A 250 V DC breaker blows its arc into a stack of splitter plates with one magnet. Design the sheet that spreads the magnet's field over the arc's way. One lies on each end of the magnet, and both should be the same part: 600,000 a year.

In mm, x runs from the middle of the DIN rail, y up from the case's foot:

- Magnet: NdFeB, 8 diameter, 12 long, axis at (15.8, 15.7).
- Arc: starts between contacts at (9.5, 32.6) and (15.2, 33.7), runs down, then left to the plates, which begin at x -3.0.
- Case: two posts, 2.4 diameter at most, at (9.2, 12.6) and (17.3, 25.9). Ribs stand 1.2 behind each magnet end.
- Room: x from -1.6 to a live bimetal at 22.1, but only to 19.4 above y 28.8; y from 7.4, or 9.9 right of x 9.4, to 37.9, or 33.0 left of x 5.7. Keep off a rivet boss, 6.6 diameter, at (3.9, 33.1).

Ceramic walls shield it from the arc. Dry, indoors.

The field has to reach from the contacts to the plates, but the magnet is only 8 mm across and stands to one side. A flat sheet of soft steel carries its flux there. I blank it from DC01 strip, which suits 600,000 a year, and zinc plate it against rust.

The outline follows the arc. The upper arm, x 8.8 to 18.2, covers the whole contact gap. The left arm ends at x -1.4, 1.6 mm before the plates. The notch between them stays 1.6 mm off the rivet boss, and the right edge 1.5 mm off the bimetal.

The sheet is 1.2 mm thick, which fills the space between magnet and ribs and leaves no air gap at the magnet.

Two 2.5 mm holes locate it on the posts, and the magnet holds it. Being flat, it fits either side.

CAD program (build123d, mm):

```python
"""Pole sheet."""

from build123d import *

SUB = Mode.SUBTRACT
POLE_SHEET = [(-1.4, 9, 1), (8.6, 9, 1), (9.4, 10.2, 1), (20.6, 10.2, 2), (20.6, 27.3, 1), (18.2, 29.7, 1), (18.2, 35.8, 1), (8.8, 35.8, 1),
              (8.8, 28.2, 2), (-1.4, 28.2, 1)]  # spreads the field from the contacts to the splitter plates
POLE_SHEET_T = 1.2
POSTS, POST_D = [(9.2, 12.6), (17.3, 25.9)], 2.4  # rise from the base through both arc walls and pole sheets


def rounded(points):
    """A face through the points; a third number rounds that corner."""
    face = Face(Wire.make_polygon([p[:2] for p in points]))
    for x, y, radius in (p for p in points if len(p) == 3):
        face = face.fillet_2d(radius, [face.vertices().sort_by_distance((x, y))[0]])
    return face if face.normal_at().Z > 0 else -face


with BuildPart() as sheet:
    with BuildSketch():
        add(rounded(POLE_SHEET))
        with Locations(*POSTS):
            Circle(POST_D / 2 + 0.05, mode=SUB)
    extrude(amount=POLE_SHEET_T)

result = sheet.part
```
